Fitted to a small brushed motor, this gear starts the reduction of a toy's wheel drive, at 7,800 rpm and 0.7 mN m, with about 1.3 mN m when the drive's clutch slips. The motor's knurled shaft is 2.0 mm thick, has a 0.3 mm chamfer at its tip and ends 9.4 mm from the motor's face, which is the datum; the mating nylon wheel has 30 teeth of module 0.5, 20° pressure angle and −0.3 profile shift, lies 4.5 to 7.0 mm from the face at a centre distance of 10.0 mm, and must turn at a third of the speed. Walls of the greased case leave room from 2.45 to 9.8 mm, and 200,000 gears are needed a year.

A third of the speed from 30 teeth means 10 teeth here. So few teeth would be badly undercut in standard form, so the profile is shifted outward by 0.3 module, which matches the wheel's −0.3 and keeps the 10.0 mm centre distance. The tip is 6.2 mm across. The root leaves 1.05 mm of wall over the bore.

The tooth load is small: 1.3 mN m at 2.5 mm radius is 0.5 N. Acetal carries that, slides well against nylon and can be moulded to size without cutting teeth.

Holding the shaft matters more. The bore is 1.95 mm, 0.05 mm under the shaft, and the knurl bites into it. The gear is 6.5 mm long, far more than the 2.5 mm wheel needs, to give 5.6 mm of grip between the lead-in and the shaft's chamfer. A cone at the motor's end, 0.6 mm deep, starts it straight. A flat ram presses the gear on until its outer end is flush with the shaft's tip, so no gauge is needed.

The part in CadQuery (millimetres):

```python
"""Motor pinion. Pressed on, lead-in first, until the flat ram meets the shaft's tip; z = 0 is then flush with it."""

from math import acos, cos, pi, radians, sin, tan
import cadquery as cq

MODULE, PRESSURE_ANGLE, SHIFT, BACKLASH = 0.5, 20.0, 0.3, 0.06
PINION_ADDENDUM = 0.9
PINION_TEETH = 10
PIN_GEAR_D = 2.0
PINION_L = 6.5
AXLE_GRIP = 0.05


def toothed(teeth, length):
    """Involute teeth; a pinion has a tooth on +x."""
    pitch, a = MODULE * teeth / 2, radians(PRESSURE_ANGLE)
    base = pitch * cos(a)
    root = pitch - MODULE * (1.25 - SHIFT)
    tip = pitch + MODULE * (PINION_ADDENDUM + SHIFT)
    start = max(root, base)

    def involute(r):
        return tan(acos(min(base / r, 1))) - acos(min(base / r, 1))

    def half(r):
        thickness = MODULE * (pi / 2 + 2 * SHIFT * tan(a)) - BACKLASH / 2
        return thickness / (2 * pitch) + involute(pitch) - involute(r)

    def at(k, r, s):
        angle = 2 * pi * k / teeth + s * half(r)
        return r * cos(angle), r * sin(angle)

    profile = cq.Workplane("XY").moveTo(*at(0, root, -1))
    for k in range(teeth):
        if k > 0:
            profile = profile.lineTo(*at(k, root, -1))
        profile = (
            profile.lineTo(*at(k, start, -1))
            .threePointArc(at(k, (start + tip) / 2, -1), at(k, tip, -1))
            .lineTo(*at(k, tip, 1))
            .threePointArc(at(k, (start + tip) / 2, 1), at(k, start, 1))
            .lineTo(*at(k, root, 1))
        )
    return profile.close().extrude(length)


bore = (PIN_GEAR_D - AXLE_GRIP) / 2
bore_cutter = (
    cq.Workplane("XZ")
    .polyline([(0, 0), (bore, 0), (bore, PINION_L - 0.6), (bore + 0.3, PINION_L), (0, PINION_L)])
    .close()
    .revolve(360, (0, 0, 0), (0, 1, 0))
)
pinion = toothed(PINION_TEETH, PINION_L).cut(bore_cutter)

result = pinion
```
